Two upright side plates tie a drone's wing tubes to its nose and tail; 200 are needed a year. Measured aft and up from the hull's datum in mm, tubes of 22 and 12 cross at (-110, 2.5) and (0, 1), three 3 mm bulkheads have rear faces at -510, -219 and 203 and are slotted up to height -15, and a firewall starts at 366. A 3 mm battery floor (underside -41) brings 24 mm tabs at -437 and -380, a 3 mm battery stop (rear face -369) a 24 mm tab at height -12, a deck at height 20 has 24 mm slots at -55, 55 and 140, and a camera rail needs M3 holes at (-338.5, -43) and (-314.5, -43). The curved belly lies at most about 65 below datum, and at full lift the nose's weight bends each plate with 6.6 N m at the middle bulkhead.

Almost everything in the hull meets this plate, so it works as the assembly jig. Laser-cut 3 mm birch plywood gives all the slots in one cut, and bonds well.

The lower edge follows the belly, less the adhesive. Three 3.2 mm slots open at the top and run down to height -15, where they half-lap with the bulkheads. Slots for floor and stop are 24.2 x 3.2 mm, and three tabs rise 3 mm into the deck. The tube holes are 22.2 and 12.2 mm, which leaves 0.1 mm all round for adhesive.

At the middle bulkhead's slot, 48 mm of height is left to carry the nose's weight: 6,600 / (3 x 48² / 6) = 5.7 MPa, low for birch plywood.

That allows nine windows with rounded corners, which save weight. The four largest, 78 x 62 mm, leave an 11 mm strip along the top edge and keep clear of both tubes.

The belly rises toward the tail, so the rearmost window is only 68 x 48 mm, at (248, -15), which leaves about 10 mm of wood below it. If it reached 10 mm lower, less than 1 mm would be left. Behind it the plate stays whole: a window of 60 x 40 mm at (322, -16) would break through the lower edge by up to 5 mm over a length of about 28 mm.

CAD program (FreeCAD, mm):

```python
"""Longeron, drawn lying: x runs aft and y up from the hull's datum, and z is the plate's thickness.
In the functions that find the belly, x runs across the hull, y aft and z up."""

import math
import FreeCAD as App
import Part
from FreeCAD import Vector

TAIL_Y = 372
WALL = 0.9
BOND = 0.2
INSIDE = WALL + BOND
EDGE = 0.8  # half the trailing edge's thickness
LEAN = 0.03  # draft at the leading edge
STATIONS = (0, 0.15, 0.35, 0.55, 0.75, 0.9, 1)
BODY_ROWS = [
    (0, -595, 570, 29.5, 75, 95, 78, 42, 37, 66, 70, 71, 64.5),
    (30, -584, 540, 28, 73, 93.5, 77.5, 40.5, 36, 64.5, 69.5, 69.5, 60),
    (58, -549, 420, 22.5, 64.5, 86, 75, 47, 31.5, 59.5, 66, 66, 58.5),
    (80, -507, 358, 18.5, 54, 73, 63, 39.5, 27, 52.5, 58.5, 56.5, 48.5),
    (102, -469, 310, 14.5, 41, 55, 47, 27.5, 22, 42.5, 47, 42.5, 34),
    (130, -429, 251, 11, 30, 41, 35.5, 19.5, 17, 32.5, 34.5, 29.5, 21.5),
    (170, -376, 185, 9.5, 23.5, 33, 29.5, 13.5, 13, 25.5, 25.5, 20, 15.5),
    (225, -313, 127, 8, 19, 27.5, 24.5, 11, 10, 20.5, 20.5, 15.5, 11.5),
    (290, -256, 90, 7.5, 17, 23.5, 20.5, 9.5, 7.5, 16.5, 17, 13, 9.5),
]
WING_ROOT = (370, -226, 84, 7, 16, 21, 17.5, 7.5, 7, 14.5, 15.5, 12.5, 9)
WING_TIP = (970, -116, 83, 5, 9.5, 11.5, 8.5, 3.5, 3.5, 7, 8, 6.5, 5)
PLY, FIREWALL, SLOT = 3, 6, 3.2
LONGERON_X, LONGERON_TOP, LAP_Z = 60, 20, -15
NOSE_FRAME_Y, MAIN_FRAME_Y, TAIL_FRAME_Y = -510, -219, 203
FLOOR_Z = -41
FLOOR_TABS = (-437, -380)
DECK_TABS = (-55, 55, 140)
TAB = 24
BATTERY = (111, 137, 76)
BATTERY_Y = NOSE_FRAME_Y + 0.5 + BATTERY[1] / 2
STOP_Y, STOP_TAB_Z = BATTERY_Y + BATTERY[1] / 2 + 0.5 + PLY, -12
CAMERA_Y = -326.5
RAIL_Z = -34
RAIL_SCREW_Y = 12
RAIL_SCREW_Z = -9
MAIN = (-110, 2.5, 22, 20)
REAR = (0, 1, 12, 10)


def spline(points):
    curve = Part.BSplineCurve()
    curve.interpolate(Points=[Vector(*p, 0) for p in points],
                      Parameters=[float(k) for k in range(len(points))])
    return curve


def closed(curve, *corners):
    """A wire of one curve and straight lines from its end, over the corners, to its start."""
    way = [curve.EndPoint, *[Vector(*p, 0) for p in corners], curve.StartPoint]
    return Part.Wire([curve.toShape(), *Part.makePolygon(way).Edges])


def steps(a, b, n):
    return [a + (b - a) * k / n for k in range(n + 1)]


def fair(rows, t):
    """The row at t of the smooth curve that the rows control."""
    i = min(int(t), len(rows) - 4)
    f = t - i
    weights = ((1 - f) ** 3, 3 * f**3 - 6 * f * f + 4, -3 * f**3 + 3 * f * f + 3 * f + 1, f**3)
    return [sum(w * v for w, v in zip(weights, column)) / 6 for column in zip(*rows[i:i + 4])]


def solve(f, low, high):
    """Where the rising function f passes zero."""
    for _ in range(32):
        mid = (low + high) / 2
        low, high = (mid, high) if f(mid) < 0 else (low, mid)
    return mid


ROWS = [(-BODY_ROWS[1][0], *BODY_ROWS[1][1:]), *BODY_ROWS,
        *[[a + (b - a) * f for a, b in zip(WING_ROOT, WING_TIP)] for f in (0, 0.2, 0.6, 1, 1.4, 1.8)]]
found_rows = {}


def row(x):
    if x not in found_rows:
        found_rows[x] = fair(ROWS, solve(lambda t: fair(ROWS, t)[0] - abs(x), 0, len(ROWS) - 3))
    return found_rows[x]


def surface(x, s, side):
    """y and distance from the chord plane at the root s of the chord; side 1 is the top, -1 the underside."""
    _, front, rear, *offsets = row(x)
    heights = (0, *(offsets[:5] if side > 0 else offsets[5:]), EDGE)
    z = sum(h * math.prod((s - b) / (a - b) for b in STATIONS if b != a) for a, h in zip(STATIONS, heights))
    return front + (rear - front) * s * (s + LEAN) / (1 + LEAN), z


def skin(x, s, side, depth):
    """The point that lies depth under the outside."""
    y, z = surface(x, s, side)
    ys, zs = (a - b for a, b in zip(surface(x, s + 1e-4, side), surface(x, s - 1e-4, side)))
    yx, zx = (a - b for a, b in zip(surface(x + 0.5, s, side), surface(x - 0.5, s, side)))
    run = math.hypot(ys, zs)
    inward = depth * math.hypot(1, (yx * zs - zx * ys) / run) / run
    return x, y + zs * inward, side * (z - ys * inward)


def root_at(x, y, side, depth):
    return solve(lambda s: skin(x, s, side, depth)[1] - y, 0, 1)


def height(x, y, side=1, depth=0):
    return skin(x, root_at(x, y, side, depth), side, depth)[2]


INSIDE_X = LONGERON_X - PLY / 2
FIREWALL_Y = TAIL_Y - FIREWALL
RAIL_SCREWS = [(CAMERA_Y + k * RAIL_SCREW_Y, RAIL_Z + RAIL_SCREW_Z) for k in (-1, 1)]


def cut_out(places, width, high, radius=0):
    """Solids that cut openings through the plate, centred on the places."""
    tools = []
    for x, y in places:
        tool = Part.makeBox(width, high, PLY + 2, Vector(x - width / 2, y - high / 2, -1))
        if radius:
            tool = tool.makeFillet(radius, [e for e in tool.Edges if e.BoundBox.ZLength > PLY])
        tools.append(tool)
    return tools


def holes(places, d):
    return [Part.makeCylinder(d / 2, PLY + 2, Vector(x, y, -1)) for x, y in places]


keel = [(y, height(INSIDE_X + PLY, y, -1, INSIDE)) for y in steps(NOSE_FRAME_Y - 12, FIREWALL_Y, 40)]
tabs = []
for y in reversed(DECK_TABS):
    tabs += [(y + TAB / 2, LONGERON_TOP), (y + TAB / 2, LONGERON_TOP + PLY),
             (y - TAB / 2, LONGERON_TOP + PLY), (y - TAB / 2, LONGERON_TOP)]
outline = closed(spline(keel), (FIREWALL_Y, 5), (300, LONGERON_TOP), *tabs, (-470, LONGERON_TOP),
                 (NOSE_FRAME_Y + 6, 8), (NOSE_FRAME_Y - 12, 8))
plate = Part.Face(outline).extrude(Vector(0, 0, PLY))

openings = cut_out([(y - PLY / 2, LAP_Z + 25) for y in (NOSE_FRAME_Y, MAIN_FRAME_Y, TAIL_FRAME_Y)], SLOT, 50)
openings += cut_out([(y, FLOOR_Z + PLY / 2) for y in FLOOR_TABS], TAB + BOND, SLOT)
for y, z, d, _ in (MAIN, REAR):
    openings += holes([(y, z)], d + BOND)
openings += holes(RAIL_SCREWS, 3.4)
openings += cut_out([(STOP_Y - PLY / 2, STOP_TAB_Z)], SLOT, TAB + BOND)
openings += cut_out([(-464, -12), (-410, -12)], 44, 30, 10)
openings += cut_out([(-330, -12)], 56, 32, 10)
openings += cut_out([(-262, -24)], 56, 56, 14)
openings += cut_out([(-168, -22), (-52, -22), (56, -22), (147, -22)], 78, 62, 16)
openings += cut_out([(248, -15)], 68, 48, 16)  # the last: behind it the belly rises too far

result = plate.cut(openings)
Part.show(result)
```
